- Ties together the two side plates of a caster bracket, so that a knock from the side doesn't twist them.
- The plates are 3 mm thick and stand 60 mm apart, inside to inside. They stick out aft from a machine's rear panel.
- Datum: the panel's rear face. The guide tube of the caster's leg begins 77.5 mm behind it, between the plates. Ahead of the tube each plate has a window 44 mm long and 200 mm high, its middle 660 mm above the floor.
- The plates are fixed to the frame at two heights, 521 and 799 mm above the floor, over about 22 mm each.
- Worst load: 860 N sideways on the caster at floor level.
- Outdoors, coated with the frame.
- 60 a year.

About the bracket's middle, 660 mm up, the knock twists with 860 × 0.66 = 568 N m. Two separate plates resist that poorly; a closed box resists it well. So this piece is a tall U. Its back stands across the plates just ahead of the guide tube, and its two flanges run forward to close the box above and below.

It is 280 mm high, which puts each flange level with the plates' fixings, where the frame takes the load. The plates' windows keep them from working as whole walls, so the flanges are reckoned to take all of the twist as a couple: 568,000 / 278 = 2,043 N each. In the lower one, half of the 860 N push itself comes on top: 2,043 + 430 = 2,473 N. The shear there is then 2,473 / (60 × 2) = 21 MPa, so 2 mm S235 is plenty and suits the weld to 3 mm plates.

The width is the 60 mm gap. The flanges end 2 mm short of the panel, and the back leaves 3 mm to the guide. It is laser-cut with two bends.

CAD program (build123d, mm):

```python
"""Caster web. Ties both side plates into a box against side knocks, with its flanges level with their fixings to the frame; its origin is the foot of its rear face."""

from build123d import *

TUBE = 40
HALF = TUBE / 2
REAR_Y = 1090
FRAME_REAR = REAR_Y + HALF
REAR_PANEL_T = 1.5
CONSOLE_FRONT = FRAME_REAR + REAR_PANEL_T
CASTER_Y = 1275
LEG_Y = CASTER_Y - 56
GUIDE = 60
WEB_T = 2
WEB_Y = LEG_Y - GUIDE / 2 - 3
WEB_Z = (520, 800)


def rounded(points):
    """A polygon of corners (x, y) or (x, y, radius)."""
    with BuildSketch(mode=Mode.PRIVATE) as sketch:
        Polygon(*[p[:2] for p in points], align=None)
        for x, y, r in (p for p in points if len(p) > 2):
            fillet(sketch.vertices().sort_by_distance((x, y, 0))[0], r)
    face = sketch.face()
    return face if face.normal_at().Z > 0 else -face


def folded(outer, t, r):
    """The section of a sheet of thickness t whose outside runs anticlockwise through the points, bent to the inside radius r."""
    points = [Vector(p) for p in outer]
    normals = [Vector(0, 0, 1).cross((b - a).normalized()) for a, b in zip(points, points[1:])]
    mitres = [normals[0], *((a + b) / (1 + a.dot(b)) for a, b in zip(normals, normals[1:])), normals[-1]]
    inner = [tuple(p + m * t)[:2] for p, m in zip(points, mitres)][::-1]
    return rounded([outer[0], *((*p, r + t) for p in outer[1:-1]), outer[-1], inner[0], *((*p, r) for p in inner[1:-1]), inner[-1]])


h, front = WEB_Z[1] - WEB_Z[0], CONSOLE_FRONT + 2 - WEB_Y
with BuildPart() as part:
    extrude(Plane.YZ * folded([(front, 0), (0, 0), (0, h), (front, h)], WEB_T, WEB_T), GUIDE / 2, both=True)

result = part.part
```
